Ten button leads of 5 mm diameter run along the front of a leak tester, under a polypropylene ledge, and need a carrier that keeps them off the wet tank. It is held on the rear face of a vertical polypropylene board that reaches from 445 to 525 mm above the floor. Button bodies hang down to 493 mm, and their nearest sides are 38 mm behind the board. Leads drop in from buttons between 800 mm left and 717 mm right of the machine's middle, and leave at the right, where a crossing carrier begins at 860 mm. They must be laid in after the buttons are fitted. Water drips nearby; 30 a year.

Leads that are laid in afterwards need a carrier that is open on top, so this is a U-shaped channel. Polypropylene is chosen because it can be welded straight to the board, with no screws through the wet front.

The section is 25 mm wide and 33 high with 2 mm walls. Inside, 21 × 31 mm takes three leads side by side in four layers, twelve places for ten leads. Fixed at 447 mm, its top comes to 480 mm and leaves 13 mm below the buttons for leads to bend over the wall.

It runs from 790 mm left to 850 mm right of the middle, 1,640 mm in all, and stops 10 mm before the crossing carrier so that the leads can turn. Stock channel needs two saw cuts and no tool of its own.

The part in CadQuery (millimetres):

```python
"""Front trough, drawn on end: z runs from its left end to its right, y is up from its underside, and x points back from the board, with 0 in the middle of its width."""

import cadquery as cq

TROUGH_W = 25
TROUGH_H = 33
TROUGH_WALL = 2
FRONT_TROUGH = (-790, 850)

TROUGH_HALF = [(TROUGH_W / 2, 0), (TROUGH_W / 2, TROUGH_H), (TROUGH_W / 2 - TROUGH_WALL, TROUGH_H), (TROUGH_W / 2 - TROUGH_WALL, TROUGH_WALL)]
TROUGH_SECTION = TROUGH_HALF + [(-x, y) for x, y in TROUGH_HALF[::-1]]


def trough(start, end):
    return cq.Workplane("XY").polyline(TROUGH_SECTION).close().extrude(end - start)


result = trough(*FRONT_TROUGH)
```
